The last pinion of a servo's gear train drives the output wheel and is itself driven by a wheel fixed on its upper end. Zero is the top of a separate gear that turns just below it on the same pin.

- Pin: ground, 2.016 mm, carried at both ends in bushes that clear it by 0.002 mm.
- Output wheel: module 0.5, 32 teeth, shift −0.4, hardened, 10.5 mm away, teeth from 0.3 to 3.55 mm.
- Driving wheel: bore 4.0 mm H6, lying from 3.85 to 5.65 mm.
- A fixed bush closes the space at 5.85 mm.

At stall it carries 0.23 N·m, which is 92 N at the teeth, and it reverses all the time at up to 800 rpm, in grease. Any looseness on the pin shows as free play at the output, so keep it to about 0.01 mm. 1,200 a year.

Ten teeth suit the 10.5 mm centres, and a shift of +0.4 thickens their roots. They carry 92 N on 3.25 mm of shared face, with shocks. I therefore take 16MnCr5 and case-harden it, for hard flanks over a tough core.

The teeth are 3.8 mm long, so they overlap the output wheel at both ends. Above them a 4.02 mm spigot is ground to h5 and pressed into the driving wheel, 0.007 to 0.020 mm tight. It is just smaller than the 4.15 mm tooth roots, so the hob can run out over it, and the tooth ends form the shoulder for the wheel. The spigot stands 0.1 mm out of the wheel, so that it and not the wheel's face meets the bush.

Hardening and pressing both move the bore. It is therefore reamed to 2.00 mm and lapped to 2.02 mm last, with the wheel on. About 1.07 mm of wall remains under the teeth.

The model, in FreeCAD:

```python
"""Third pinion, from its lower end up; that end lies 0.05 mm above the brief's zero."""

import math
import FreeCAD as App
import Part
from FreeCAD import Vector

fine_break = 0.15
stages = [(0.3, 12, 48, 0.35), (0.3, 16, 44, 0.2), (0.4, 11, 34, 0.4), (0.5, 10, 32, 0.4)]
pinions = [(module, pinion, shift) for module, pinion, _, shift in stages]
backlash = {0.3: 0.012, 0.4: 0.01, 0.5: 0.01}  # off each tooth, by module
press = 0.02  # the pinions' spigots are ground to r5, for the wheels' H6 bores
third_wheel_z, third_pinion_z, third_seat_d = (31.3, 33.1), (27.5, 31.3), 4.0
thrust = 0.1  # each pinion's spigot stands this far out of its wheel
pin_bore = 2.02


def tip_d(gear):
    module, teeth, shift = gear
    return module * (teeth + 2 + 2 * shift)


def polar(radius, degrees):
    return Vector(radius * math.cos(math.radians(degrees)), radius * math.sin(math.radians(degrees)), 0)


def teeth_outline(gear):
    """Involute teeth of 20 degrees with round roots, the first on +X."""
    module, teeth, shift = gear
    alpha, step = math.radians(20), 360 / teeth
    pitch_r = module * teeth / 2
    base_r, tip_r = pitch_r * math.cos(alpha), tip_d(gear) / 2
    bottom_r = tip_r - 2.25 * module
    start_r = max(base_r, bottom_r + 0.4 * module)
    thickness = module * (math.pi / 2 + 2 * shift * math.tan(alpha)) - backlash[module]

    def half(r):
        roll = math.acos(min(base_r / r, 1))
        return math.degrees(thickness / (2 * pitch_r) + math.tan(alpha) - alpha - math.tan(roll) + roll)

    radii = (start_r, (start_r + tip_r) / 2, tip_r)
    arcs = [
        [polar(r, -half(r)) for r in radii],
        [polar(tip_r, side * half(tip_r)) for side in (-1, 0, 1)],
        [polar(r, half(r)) for r in reversed(radii)],
        [polar(start_r, half(start_r)), polar(bottom_r, step / 2), polar(start_r, step - half(start_r))],
    ]
    tooth = [Part.Arc(*points).toShape() for points in arcs]
    edges = [edge.rotated(Vector(0, 0, 0), Vector(0, 0, 1), k * step) for k in range(teeth) for edge in tooth]
    return Part.Face(Part.Wire(edges))


def edges_at(part, z):
    return [e for e in part.Edges if abs(e.CenterOfMass.z - z) < 0.001]


gear = pinions[3]
heights = third_pinion_z
seat_d = third_seat_d
seat_l = third_wheel_z[1] - third_wheel_z[0]
bore = pin_bore

outline, face = teeth_outline(gear), heights[1] - heights[0]
length = face + seat_l + thrust
pinion = Part.makeCylinder((seat_d + press) / 2, length)
pinion = pinion.makeChamfer(fine_break, edges_at(pinion, length))
pinion = pinion.fuse(outline.extrude(Vector(0, 0, face))).removeSplitter()
pinion = pinion.cut(Part.makeCylinder(bore / 2, length + 2, Vector(0, 0, -1)))

result = pinion
Part.show(result)
```
